Design the frame for a game cabinet's coin door. Datum: centre of the door's back face; x right, y up, depth inward.

- Door: 304 x 192 x 2.5, 3 kg with its fittings, to sit flush. Hinged at the left by a 4.5 mm knuckle, 160 long; the fixed leaf turns inward, with M3 screws at y -60, 0 and 60, their axes 10.7 deep.
- Cabinet panel: 18 thick, front face 2.5 deep. Cut-out 316.5 x 209.5, centred at x -5; a round notch for the lock's nose takes it to x 158 at y 0. The frame may cover 400 x 280 of the panel.
- Lock at x 132. Shut, two 8 mm wide arms reach y ±103 at x 132 ±4, front faces 25.4 deep; a nose reaches x 155 at y 0, front face 22.7 deep. The frame must hold all three and lead them in.
- A cash box 246 wide and 121 high comes out through the opening.

People kick and pry at it. 2,000 a year.

Rim, door recess, opening and lock keepers all have to line up, so I make them one zinc die casting, powder coated. At this volume the die saves welding and fitting a built-up frame each time.

The rim is 340 x 228 and covers the cut-out. A recess 2.5 mm deep takes the door flush. The opening, 306.5 x 187, lets the cash box out and leaves a 2.5 mm ledge behind three of the door's edges. At the left, 5 mm stays free for the knuckle.

The knuckle is 160 long, so with those 5 mm free from top to bottom, a slot 13.5 mm high above and below it would let a blade into the cabinet. From y ±81 to the corners, the ledge therefore runs on behind the door's left edge, in to x -149.5. A rim 11 mm wide all round would also leave a 7 mm gap to pry in. At the top, bottom and right it is 16.5 mm wide, with 8.5 mm corners to the recess, and leaves 1.5 mm. The left keeps its 7 mm, since the door's edge swings into it; there the hinge holds the door to within 16 mm of its corners.

A 3 mm wall with 1° of draft runs 17 mm back into the cut-out. Three keepers on it end 0.5 mm in front of the arms and nose, with 1 mm ramps. Ribs thicken it at the hinge screws: 30 N at 152 mm, over 120 mm of spacing, pulls about 38 N on an outer screw.

Four cored bosses take screws for clamps that grip the panel from behind, so no fixing shows outside.

The model, in FreeCAD:

```python
"""Coin door frame. The origin is the brief's datum, but z points out toward the player, so depths are negative."""

import FreeCAD as App
import Part
from FreeCAD import Vector
from math import cos, radians, sin, tan

SIDES = (-1, 1)


def grid(x, y):
    return [(i * x, j * y) for i in SIDES for j in SIDES]


PLY = 18
DOOR_HINGE_L, DOOR_HINGE_T, DOOR_HINGE_KNUCKLE = 160, 1, 4.5
DOOR_HINGE_HOLES = [(x, 12) for x in (-60, 0, 60)]
FRAME = (340, 228, 18)
FRAME_T = 2.5
RIM_W = 11  # at the hinge; the other sides follow the door
DOOR = (304, 192, 7)
DOOR_GAP = 1.5  # at the door's top, bottom and right
DOOR_T = 2.5
DRAFT, FRAME_WALL, FRAME_DEEP, DOOR_LAP, KNUCKLE_ROOM = 1, 3, 19.5, 2.5, DOOR_HINGE_KNUCKLE + 0.5
DOOR_PIN_Z = DOOR_HINGE_KNUCKLE / 2 - DOOR_HINGE_T
MOUTH = (DOOR[0] + KNUCKLE_ROOM - DOOR_LAP, DOOR[1] - 2 * DOOR_LAP, 6)
MOUTH_X = -(KNUCKLE_ROOM + DOOR_LAP) / 2
HINGE_ROOM = DOOR_HINGE_L + 2
CLAMPS = grid(60, 99.5)
DOOR_PIN_X = MOUTH_X - (MOUTH[0] - DOOR_HINGE_KNUCKLE) / 2 + (DOOR_PIN_Z + FRAME_T) * tan(radians(DRAFT))
DOOR_PIN = Vector(DOOR_PIN_X, 0, DOOR_PIN_Z)
FRAME_TAP_L = 7
LOCK_X = 132
CAM_Z = 25.2
ARM_T = 2.5
KEEPER_GAP = 0.5
KEEPER_RAMP = 1
ARM_PLAY = 0.4
ARM_Z = CAM_Z - DOOR_T + ARM_T + ARM_PLAY / 2


def grown(size, by):
    return size[0] + 2 * by, size[1] + 2 * by, max(size[2] + by, 0.8)


def rectangle(z, length, width, place):
    """Sharp rectangle at height z."""
    x, y = place
    corners = [(-1, -1), (1, -1), (1, 1), (-1, 1), (-1, -1)]
    return Part.makePolygon([Vector(x + i * length / 2, y + j * width / 2, z) for i, j in corners])


def rounded(z, size, place=(0, 0)):
    """Rounded rectangle (length, width, corner radius) at height z."""
    length, width, radius = size
    dx, dy = length / 2 - radius, width / 2 - radius
    arcs = [
        Part.makeCircle(
            radius, Vector(place[0] + i * dx, place[1] + j * dy, z), Vector(0, 0, 1), 90 * n, 90 * n + 90
        )
        for n, (i, j) in enumerate([(1, 1), (-1, 1), (-1, -1), (1, -1)])
    ]
    edges = []
    for n, arc in enumerate(arcs):
        edges.append(Part.makeLine(arcs[n - 1].Vertexes[-1].Point, arc.Vertexes[0].Point))
        edges.append(arc)
    return Part.Wire(edges)


def tapered(z, size, height, taper, place=(0, 0)):
    """Rounded block from z to z + height, narrowing by the taper angle."""
    end = grown(size, -abs(height) * tan(radians(taper)))
    return Part.makeLoft([rounded(z, size, place), rounded(z + height, end, place)], True, True)


def edges_at(shape, z):
    return [e for e in shape.Edges if e.BoundBox.ZMin > z - 0.1 and e.BoundBox.ZMax < z + 0.1]


def frame_casting():
    deep, wall_x, wall_y = FRAME_DEEP - FRAME_T, MOUTH_X + (MOUTH[0] + FRAME_WALL) / 2, (MOUTH[1] + FRAME_WALL) / 2
    frame = tapered(-FRAME_T, FRAME, FRAME_T + DOOR_T, 3)
    frame = frame.makeFillet(1.5, edges_at(frame, DOOR_T))

    # the door's recess, wider at the left, where the door's edge swings into it
    left, right = RIM_W - FRAME[0] / 2, DOOR[0] / 2 + DOOR_GAP
    recess = tapered(
        DOOR_T,
        (right - left, DOOR[1] + 2 * DOOR_GAP, DOOR[2] + DOOR_GAP),
        -DOOR_T,
        3,
        ((left + right) / 2, 0),
    )
    recess = recess.makeFillet(0.5, edges_at(recess, 0))
    frame = frame.cut(recess)

    # wall, clamp bosses and hinge ribs
    wall = tapered(-FRAME_T, grown(MOUTH, FRAME_WALL), -deep, DRAFT, (MOUTH_X, 0))
    bosses = [
        tapered(-FRAME_T, (9, 11.4, 3), -deep, DRAFT, (x, y - 1.2 * y / abs(y))) for x, y in CLAMPS
    ]
    ribs = [
        tapered(-FRAME_T, (5, 8, 1.5), -deep, DRAFT, (MOUTH_X - MOUTH[0] / 2 - FRAME_WALL, y))
        for y, _ in DOOR_HINGE_HOLES
    ]
    frame = frame.fuse([wall] + bosses + ribs).removeSplitter()
    foot = [
        e for e in edges_at(frame, -FRAME_T)
        if e.BoundBox.XMin > -FRAME[0] / 2 + 4 and e.BoundBox.XMax < FRAME[0] / 2 - 4
        and e.BoundBox.YMin > -FRAME[1] / 2 + 4 and e.BoundBox.YMax < FRAME[1] / 2 - 4
    ]
    frame = frame.makeFillet(0.5, foot)

    for places, size, top in (  # keepers for the lock's arms and nose, and heels for the clamps
            ([(LOCK_X + s * 3, s * wall_y) for s in SIDES], (16, 2), ARM_Z - KEEPER_GAP),
            ([(wall_x, 0)], (2, 16), CAM_Z - DOOR_T - KEEPER_GAP),
            (grid(CLAMPS[0][0], wall_y), (8, 2), FRAME_T + PLY)):
        narrowing = 2 * (top - FRAME_DEEP) * tan(radians(DRAFT))
        frame = frame.fuse([
            Part.makeLoft([
                rectangle(-FRAME_DEEP, size[0], size[1], place),
                rectangle(-top, size[0] - narrowing, size[1] - narrowing, place),
            ], True, True)
            for place in places
        ])
    level = [f for f in frame.Faces if f.BoundBox.ZLength < 0.01]
    keepers = sorted(level, key=lambda f: f.CenterOfMass.z)[:3]
    inner = Vector(LOCK_X, 0, 0)
    ramps = [min(tip.Edges, key=lambda e: e.CenterOfMass.distanceToPoint(inner)) for tip in keepers]
    frame = frame.makeChamfer(KEEPER_RAMP, ramps)  # ramps lead arms and nose onto them

    # above and below the hinge, they close the opening's left corners behind the door's edge
    ledge_l, ledge_w = 2 * (KNUCKLE_ROOM + DOOR_LAP), MOUTH[1] - HINGE_ROOM
    ledges = [
        Part.makeBox(
            ledge_l, ledge_w, FRAME_T,
            Vector(MOUTH_X - MOUTH[0] / 2 - ledge_l / 2, s * MOUTH[1] / 2 - ledge_w / 2, -FRAME_T),
        )
        for s in SIDES
    ]
    mouth = Part.Face(rounded(0, MOUTH, (MOUTH_X, 0))).extrude(Vector(0, 0, -FRAME_T))
    frame = frame.cut(mouth.cut(ledges))
    frame = frame.cut(
        tapered(-FRAME_DEEP, grown(MOUTH, deep * tan(radians(DRAFT))), deep, DRAFT, (MOUTH_X, 0))
    )

    pilot = Part.makeCone(1.9, 1.6, 13)
    pilot = pilot.makeFillet(0.8, edges_at(pilot, 13))
    for x, y in CLAMPS:
        frame = frame.cut(pilot.translated(Vector(x, y, -FRAME_DEEP)))
    return frame


# the taps lean with the wall's draft
down = Vector(-sin(radians(DRAFT)), 0, -cos(radians(DRAFT)))
into_wall = Vector(-cos(radians(DRAFT)), 0, sin(radians(DRAFT)))
frame_taps = [  # M3
    Part.makeCylinder(
        1.5, DOOR_HINGE_KNUCKLE / 2 + FRAME_TAP_L, DOOR_PIN + Vector(0, -x, 0) + down * y, into_wall
    )
    for x, y in DOOR_HINGE_HOLES
]

result = frame_casting().cut(frame_taps)
Part.show(result)
```
